- Closes a cleaning robot's belly. Origin: robot centre on the floor; +y is travel.
- 2.9 mm screws up into bosses that reach down to z 14.5 from the chassis plate (z 22.5, radius 169), at (±50, −17), (±147, 0), (±82, 124).
- Must let it ride up a 20 mm sill without caster or roller catching.
- Openings:
  - 68 mm wheels, x ±(116 to 134), axle at y 0, z 34, on arms inboard, x ±(95 to 113), that pivot at y 60, z 42 and drop by 20°
  - floating roller unit, x −85 to 89, y −5 to 45, with its pivot at y 58, z 31; two fins (x −54 and 2) and its drive (x 76 to 89) run on past the pivot; its guard, z 3.5 to 5.3, y −9 to 50, stops against the cover when the unit lifts by 4°, and its 6 mm wide latches, at x −70 and 60, come up through the opening and reach y 48
  - brush shafts (±104, 103)
  - caster (0, 137), sweep radius 15.5
  - 12 mm sensor (−8, 64)
  - battery 135 × 38 at y 95, changed from below; its plug at (87, 93), its door's screws at (−22, 71) and (35, 119)
- Four floor sensors, each a lamp and receiver at z 17.4, at (±147, 42) and (±42, 147).
- Keep off two 119 mm mop pads at (±78, −91).
- Knocks, damp.
- 30,000 a year.

This is the robot's sledge as well as its lid, so it is moulded in tough PC-ABS, with a 2.5 mm floor and 2 mm walls.

The floor lies at z 10. Beyond a radius of 157 mm it slopes up at 45°, so a 20 mm sill meets a ramp and lifts the robot. Four skids, 2 mm thick, reach down to z 4.5: two beside the caster and two ahead of the roller. The first two carry the sill's edge past the caster. The other two end at y 51 and hand it to the roller unit's guard, which takes it across that opening.

Toward the pads the cover ends at y −43 and is cut back in arcs of 124 mm diameter, 2.5 mm clear of the cloth.

Each floor sensor looks through a shroud with two tubes. The web between them keeps the lamp's light off the receiver. Screw heads sit in cups 2.7 mm deep, so they can't catch. The battery gets its own opening, so its door comes off without the cover.

Between the roller's opening and the wheel arm's, at x 91.7 to 94.6, the floor is a strip 2.9 mm wide and 67 mm long. On its own it is too weak for knocks: 20 N at its middle would stress it to 56 MPa, about where PC-ABS yields. So a rib runs along its inside, 1.5 mm thick, from y −12 to 65 and up to z 22, 0.5 mm short of the chassis plate. With it the same 20 N gives about 10 MPa, with the rib's ends counted as hinged, since the thin floor there can't clamp them.

The model, in CadQuery:

```python
"""Bottom cover. The robot takes a step caster first: the slanted rim lifts it, and skids carry the edge past the caster and on to the roller's guard."""

import math
import cadquery as cq

DRAFT = 0.6  # least draft of a moulded face
PLAY = 0.2  # between mouldings
SIDES = (-1, 1)
CLEAR = 3.3
HEAD_D = 6.4
ORIGIN = ((0, 0),)


def polar(r, angle, x=0, y=0):
    return x + r * math.cos(math.radians(angle)), y + r * math.sin(math.radians(angle))


def both(*places):
    """Each place and its mirror image across x = 0."""
    return [(side * x, y) for x, y in places for side in SIDES]


def discs(d, places=ORIGIN):
    return cq.Sketch().push(places).circle(d / 2).reset()


def rect(x0, x1, y0, y1, r=0):
    """A rectangle with corners of radius r."""
    sketch = cq.Sketch().push([((x0 + x1) / 2, (y0 + y1) / 2)]).rect(x1 - x0, y1 - y0).reset()
    return sketch.vertices().fillet(r).reset() if r else sketch


def rects(w, h, places=ORIGIN):
    return cq.Sketch().push(places).rect(w, h).reset()


def outline(*corners):
    """A polygon through (x, y)."""
    return cq.Sketch().polygon([*corners, corners[0]])


def prism(sketch, z0, z1, draft=DRAFT):
    """The sketch extruded from z0 up to z1, narrowing by the draft."""
    return cq.Workplane("XY", origin=(0, 0, z0)).placeSketch(sketch).extrude(z1 - z0, taper=draft)


RADIUS = 175


def around(r, angle):
    """The place at radius r, so many degrees from -y, the trailing side."""
    return polar(r, angle - 90)


MODULE = 0.7
PINION_T, CLUSTER_T, OUTPUT_T, ROLLER_PINION_T, ROLLER_GEAR_T = 12, 42, 54, 18, 36
BOX_H = 18


def centres(a, b):
    return MODULE * (a + b) / 2


SECOND_X = centres(OUTPUT_T, PINION_T)
FIRST_X = SECOND_X + centres(CLUSTER_T, PINION_T)
MOTOR_X = FIRST_X + centres(CLUSTER_T, PINION_T)
TRACK = 250
WHEEL_W = 18
ARM_X = 95.3
ARM_RISE = 7.5
PIVOT_Y = polar(MOTOR_X, ARM_RISE)[0]
PLATE_UNDER = 22.5
MOP_X = 78
MOP_Y = -91
PAD_D = 119
ROLLER_Y = 22
TROUGH_X = (-84.8, 76.3)
TRAIN_RISE = 18
IDLER_AT = centres(ROLLER_GEAR_T, PINION_T)
ROLLER_MOTOR_AT = IDLER_AT + centres(CLUSTER_T, ROLLER_PINION_T)
ROD_Y = polar(ROLLER_MOTOR_AT, TRAIN_RISE, ROLLER_Y)[0]
FINS = (-54, 2)
CATCH_X = (-70, 60)
CATCH_OUT = 24.3
LATCH_W = 6
GUARD_LATCHES = [(x, ROLLER_Y + side * CATCH_OUT) for x in CATCH_X for side in SIDES]
TRAIN_COVER = 12.8
BRUSHES = both((104, 103))
CASTER_Y = 137
CHASSIS_R = 169
BELLY = 10
BELLY_T = 2.5
BELLY_FLAT = 157
SKID = 4.5
PACK_W = 38
PACK_Y = 95
BELLY_SCREWS, BELLY_SEAT = both((50, -17), (147, 0), (82, 124)), 12.7
DOOR_X = (-69, 90)
DOOR_SCREWS = [(-22, PACK_Y - 24), (35, PACK_Y + 24)]
CARPET, CARPET_D = (-8, 64), 12  # between the brushes' sweeps, 95 ahead of the pads
CLIFF_EYES = ((-2.2, 0), (3.4, 0))
LOW_CLIFF_Z = 17.4
CLIFFS = (158, -10, 0), (158, 10, 0), (153, -106, 0), (153, 106, 180), (153, -164, 180), (153, 164, 0)  # radius, angle from -y, turn


def cliff_frame(r, angle, turn):
    """A frame at radius r, so many degrees from -y, whose y points outward before the turn."""
    return cq.Location(cq.Vector(*around(r, angle), 0), cq.Vector(0, 0, 1), angle + 180 + turn)


def eye_tubes(body, frame, z0, z1, through):
    """A shroud whose web keeps the lamp's light off the receiver."""
    lamp, receiver = CLIFF_EYES
    shroud = prism(rect(lamp[0] - 3.4, receiver[0] + 3.8, -3.8, 3.8, 1.5), z0, z1)
    body = body.union(cq.Workplane(obj=shroud.val().moved(frame)))
    for wide, eye in ((4.2, lamp), (5, receiver)):
        tube = prism(rects(wide, 5, [eye]), through, z1)
        body = body.cut(cq.Workplane(obj=tube.val().moved(frame)))
    return body


def roller_opening(front, back, reach, motor_x):
    """Room for the floating frame, its fins and its drive."""
    x0, x1 = TROUGH_X[0] - 4, TROUGH_X[1] + TRAIN_COVER + 2.6
    room = outline((x0, front), (x1, front), (x1, reach), (motor_x, reach), (motor_x, back), (x0, back))
    return (
        room.vertices("<X or <Y or >Y").fillet(2).reset(),
        rects(4.2, 2 * (ROD_Y + 5.5 - back), [(x, back) for x in FINS]),
        rects(LATCH_W + 4, 5.2, GUARD_LATCHES),
    )


def wheel_opening(side, arm_front, wheel_front, arm_back):
    x0, x1, x2 = (side * x for x in (ARM_X - 0.7, ARM_X + BOX_H + 1.4, TRACK / 2 + WHEEL_W / 2 + 1.4))
    x3 = x1 + side * 1.5
    return outline((x0, arm_front), (x1, arm_front), (x1, wheel_front), (x2, wheel_front), (x2, 42), (x3, 42), (x3, arm_back), (x0, arm_back))


def belly_body(inset=0.0, floor=0.0):
    """It keeps clear of the pads."""
    r, z = BELLY_FLAT - inset / 4, BELLY + floor
    edge, back = CHASSIS_R - 1 - inset, -43 + inset
    slope = math.tan(math.radians(2))
    knee = (edge - r - (PLATE_UNDER - z) * slope) / (1 - slope)  # height of the slanted rim
    lean = (PLATE_UNDER - BELLY + 1) * slope
    bowl = (
        cq.Workplane("XZ")
        .polyline([(0, z), (r, z), (r + knee, z + knee), (edge, PLATE_UNDER), (0, PLATE_UNDER)])
        .close()
        .revolve(360, (0, 0, 0), (0, 1, 0))
    )
    behind = (
        cq.Workplane("YZ")
        .polyline([(-RADIUS, BELLY - 1), (back + lean, BELLY - 1), (back, PLATE_UNDER), (-RADIUS, PLATE_UNDER)])
        .close()
        .extrude(RADIUS, both=True)
    )
    pads = prism(discs(PAD_D + 5 + 2 * (inset + lean), both((MOP_X, MOP_Y))), BELLY - 1, PLATE_UNDER, 2)
    return bowl.cut(behind).cut(pads)


def door_outline():
    return (
        rect(DOOR_X[0], DOOR_X[1], PACK_Y - PACK_W / 2 - 0.7, PACK_Y + PACK_W / 2 + 0.7, 2),
        discs(13, DOOR_SCREWS),
    )


def screw_cups(body, places):
    return (
        body.union(prism(discs(HEAD_D + 3.6, places), BELLY + 1, BELLY_SEAT + 1.8))
        .cut(prism(discs(HEAD_D, places), BELLY, BELLY_SEAT, 2))
        .cut(prism(discs(CLEAR, places), BELLY, PLATE_UNDER, 0))
    )


def skid(x, front, first, last, back):
    lean = BELLY * math.tan(math.radians(DRAFT))
    side_view = (
        cq.Workplane("YZ")
        .polyline([(front, BELLY), (first, SKID), (last, SKID), (back, BELLY)])
        .close()
        .extrude(RADIUS, both=True)
    )
    blade = (
        cq.Workplane("XZ")
        .polyline([(x - 1, BELLY), (x + 1, BELLY), (x + 1 - lean, 0), (x - 1 + lean, 0)])
        .close()
        .extrude(-RADIUS)
    )
    return blade.intersect(side_view)


cover = belly_body().cut(belly_body(2, BELLY_T))
cover = screw_cups(cover, BELLY_SCREWS)
for opening in (*roller_opening(-7, 45.6, ROD_Y + 8, TROUGH_X[1] - 1), *(wheel_opening(side, -21, -31, PIVOT_Y) for side in SIDES),
                discs(21, BRUSHES), discs(37, [(0, CASTER_Y)]), discs(CARPET_D + 1, [CARPET]), *door_outline()):
    cover = cover.cut(prism(opening, BELLY, BELLY + BELLY_T + 1, 0))
cover = cover.union(prism(rect(92.4, 93.9, -12, 65), BELLY + 1, PLATE_UNDER - 0.5))  # stiffens the narrow strip between the roller's opening and the arm's
for cliff in CLIFFS[2:]:
    cover = eye_tubes(cover, cliff_frame(*cliff), BELLY + 1, LOW_CLIFF_Z - PLAY, BELLY)
for x, stations in ((22, (120, 130, 146, 155)), (40, (51, 54, 57, 73))):
    for side in SIDES:
        cover = cover.union(skid(side * x, *stations))

result = cover
```
